- Holds a trailer's fender out from the frame. The fender hangs underneath, except at the rear, where two brackets are turned over and carry it on top.
- Datum: the frame's upright steel face (y = 0) and the fender's top (z = 0); x along the trailer, from the bracket's middle.
- The frame has four holes for M12 at x = ±20, z = 40 and 110.
- The fender's flat back is 90 wide, centred at y = 447, with two M12 bolts at x = ±20.
- A separate upright rib, 4 mm thick, will stand on the bracket's middle plane and take the bending when someone steps on the fender (1 kN).
- At one place a moving bar passes 40 mm to the side of the middle.
- Road spray, stones, constant shaking.
- Fourteen a trailer, 4,200 a year.

With a rib to take the bending, this piece only has to give two flat faces for bolts and a flange for the rib. A single bend does it: 4 mm S355, 72 wide, one leg 130 up the frame and the other 497 out under the rib. On its own the long leg would be hopeless, since 1 kN at 447 on a 72 × 4 section passes 2,000 MPa.

The long leg runs 50 past the fender's bolts and so covers its whole flat back. At 72 wide the bracket stays inside the 40 on each side. The bolt holes are 13.5, at ±20, which keeps an M12 head about 8 mm off the rib.

The inside radius is 8 and the nearest holes are 40 up, well away from the bend. The blank is a laser-cut strip, bent once; the rib is welded on before painting.

The model, in FreeCAD:

```python
"""Fender bracket. Measured from the corner between the frame's upright face and the fender's top."""

import math

import FreeCAD as App
import Part
from FreeCAD import Vector

LIGHT = 4
PLATE = 6
THICK = 10
FLANGE_T = 15
BEND_R = {LIGHT: 8, PLATE: 20, THICK: 25, FLANGE_T: 45}
CLEAR = {8: 9, 12: 13.5, 16: 17.5, 20: 22, 24: 26}
RAIL_Y = 550
WEB_OUT = RAIL_Y + PLATE / 2
FENDER_Y = 1000
BRACKET_W = 72
BRACKET_H = 130
BRACKET_TIP = 50
SPINE_BOLTS = (-20, 20)
BRACKET_BOLTS = [(x, z) for x in SPINE_BOLTS for z in (40, 110)]

BRACKET_REACH = FENDER_Y - WEB_OUT
BRACKET_L = BRACKET_REACH + BRACKET_TIP

# Bent plate
side = -BRACKET_W / 2
r_in = BEND_R[LIGHT]
r_out = r_in + LIGHT
mid_in = r_out - r_in * math.sqrt(0.5)
mid_out = r_out - r_out * math.sqrt(0.5)

outer_foot = Vector(side, r_out, 0)
outer_top = Vector(side, 0, r_out)
inner_foot = Vector(side, r_out, LIGHT)
inner_top = Vector(side, LIGHT, r_out)
tip_low = Vector(side, BRACKET_L, 0)
tip_high = Vector(side, BRACKET_L, LIGHT)
head_in = Vector(side, LIGHT, BRACKET_H)
head_out = Vector(side, 0, BRACKET_H)

profile = Part.Wire([
    Part.LineSegment(outer_foot, tip_low).toShape(),
    Part.LineSegment(tip_low, tip_high).toShape(),
    Part.LineSegment(tip_high, inner_foot).toShape(),
    Part.Arc(inner_foot, Vector(side, mid_in, mid_in), inner_top).toShape(),
    Part.LineSegment(inner_top, head_in).toShape(),
    Part.LineSegment(head_in, head_out).toShape(),
    Part.LineSegment(head_out, outer_top).toShape(),
    Part.Arc(outer_top, Vector(side, mid_out, mid_out), outer_foot).toShape(),
])
bracket = Part.Face(profile).extrude(Vector(BRACKET_W, 0, 0))

# Bolt holes to the frame and to the fender
holes = [
    Part.makeCylinder(CLEAR[12] / 2, LIGHT, Vector(x, 0, z), Vector(0, 1, 0))
    for x, z in BRACKET_BOLTS
]
holes += [
    Part.makeCylinder(CLEAR[12] / 2, LIGHT, Vector(x, BRACKET_REACH, 0))
    for x in SPINE_BOLTS
]
bracket = bracket.cut(holes)

result = bracket
Part.show(result)
```
